I need the rigid line between a clutch cylinder and its plug-in connector. Take the centre of the cylinder's port face as datum, x outward and z toward the clutch.

The connector's port face is centred at x = 53.5, z = 13.5 mm, in the same plane, and its axis is tipped 37° from x toward z. Both ports are M10 x 1 for ISO 4038 bubble flares, and the back of each flare sits 13 mm inside the port. Each end has a tube nut, 20.5 mm long with a 5 mm bore, that must slide back while the flare is formed.

The line carries brake fluid at up to 80 bar and is the connector's only support. It lives in a bell housing with damp and road salt at -40 to 120 °C. 100,000 a year.

One bend joins the two ports, so this is a cut length of mild steel tube, 4.76 mm outside with a 0.7 mm wall. At 80 bar the wall sees 8 × 1.68 / 0.7 = 19 MPa. The wall is there for flaring and for carrying the connector, whose resistance to vibration is to be tested.

The legs are 48.5 and 35.5 mm to the bend's corner, at 37°. The bend radius is 14 mm, about three diameters, so the tube doesn't flatten. That leaves 43.8 and 30.8 mm straight. Even on the short leg, a nut slid back to the bend leaves 10 mm for the flaring clamp.

The tube is bent, zinc plated and painted short of its ends. Then the nuts go on, and both ends are flared to 7.1 mm.

The part in FreeCAD (millimetres):

```python
"""Pipe; x = 0 is the back of its first flare, 13 mm inside the cylinder's port face."""

from math import cos, radians, sin, tan

import FreeCAD as App
import Part
from FreeCAD import Vector

FLARE_R, FLARE_H = 3.55, 1.6
CONE = tan(radians(31))  # a drill's 118 degree cone for the standard's 115
PIPE_D, PIPE_WALL, PIPE_LEGS, PIPE_ANGLE, PIPE_BEND = 4.76, 0.7, (48.5, 35.5), 37, 14


def along_leg(distance):
    """Point on the second leg, at a distance from the corner."""
    angle = radians(PIPE_ANGLE)
    return Vector(PIPE_LEGS[0] + distance * cos(angle), 0, distance * sin(angle))


PIPE_END = along_leg(PIPE_LEGS[1])


def make_tube():
    """The bent pipe before it is flared."""
    half = radians(PIPE_ANGLE / 2)
    tangent = PIPE_BEND * tan(half)
    bend_start = Vector(PIPE_LEGS[0] - tangent, 0, 0)
    bend_middle = bend_start + Vector(PIPE_BEND * sin(half), 0, PIPE_BEND * (1 - cos(half)))
    bend_end = along_leg(tangent)
    path = Part.Wire([
        Part.LineSegment(Vector(0, 0, 0), bend_start).toShape(),
        Part.Arc(bend_start, bend_middle, bend_end).toShape(),
        Part.LineSegment(bend_end, PIPE_END).toShape(),
    ])
    outer, inner = [
        path.makePipeShell([Part.Wire([Part.makeCircle(r, Vector(0, 0, 0), Vector(1, 0, 0))])], True, False)
        for r in (PIPE_D / 2, PIPE_D / 2 - PIPE_WALL)
    ]
    return outer.cut(inner)


bore = PIPE_D / 2 - PIPE_WALL
profile = Part.makePolygon([
    Vector(bore, 0, 0),
    Vector(FLARE_R, 0, 0),
    Vector(FLARE_R, 0, FLARE_H),
    Vector(bore, 0, FLARE_H + (FLARE_R - bore) * CONE),
    Vector(bore, 0, 0),
])
flare = Part.Face(profile).revolve(Vector(0, 0, 0), Vector(0, 0, 1), 360)
rims = [e for e in flare.Edges if isinstance(e.Curve, Part.Circle) and abs(e.Curve.Radius - FLARE_R) < 1e-6]
flare = flare.makeFillet(0.3, rims)
start_flare = flare.rotated(Vector(0, 0, 0), Vector(0, 1, 0), -90)
end_flare = flare.rotated(Vector(0, 0, 0), Vector(0, 1, 0), 90 - PIPE_ANGLE).translated(PIPE_END)

result = make_tube().fuse(start_flare).fuse(end_flare)
Part.show(result)
```
